- Axle of the swinging handle on a drive tray, 200,000 a year.
- Measured from the handle's middle, along the axis: the handle's hub bears from 1.8 to 3.6 on each side. Two plastic cheeks carry the axle from 3.8 to 7.0.
- One cheek is closed, its bore ending 6.1 from the middle. The axle goes in through the other and may not stand out of it.
- The cheeks are rounded to R2.9 about the axis, and their bores follow the axle's size.
- A spring is coiled round the middle; wound up, it is 2.8 across inside.
- Load: 325 N across the axle when someone forces the handle shut on a jammed tray, shared by both sides.
- The handle must turn freely for 500 swaps, and the axle must stay put without any further part.

Half the load, 162.5 N, acts over the 2.7 mm between the middles of hub land and cheek, so the bending moment is 439 N mm. The spring allows less than 2.8 across. At 2.5 the section modulus is 1.53 mm³ and the stress 286 MPa. That is above the yield of soft 304, so I use 420, cold formed and hardened to 45 HRC.

The pin is 12.8 long. Pushed to the floor of the closed bore, it ends 0.3 below the other cheek's face.

Only the last 2.6 mm are knurled, to 2.58, and they bite in the open cheek. The rest is a smooth shank on which the handle turns, and the knurl never has to pass through the hub. The leading end has a 0.3 mm chamfer to find the bores.

The part in OpenSCAD (millimetres):

```openscad
// Hinge pin.

$fn = 96;

PIN_L = 12.8;
PIN_TIP = 0.3;
KNURL_FIT = 0.08;
HINGE_D = 2.5;
HINGE_KNURL = 2.6;

// The (r, z) corners of a pin, from its pointed end to its knurled one.
function pin_profile(d, knurl) =
    let (r = d / 2, grip = (d + KNURL_FIT) / 2)
    [
        [0, 0],
        [r - PIN_TIP, 0],
        [r, PIN_TIP],
        [r, PIN_L - knurl],
        [grip, PIN_L - knurl + 0.1],
        [grip, PIN_L],
        [0, PIN_L]
    ];

module hinge_pin(d, knurl) {
    rotate_extrude()
        polygon(pin_profile(d, knurl));
}

hinge_pin(HINGE_D, HINGE_KNURL);
```
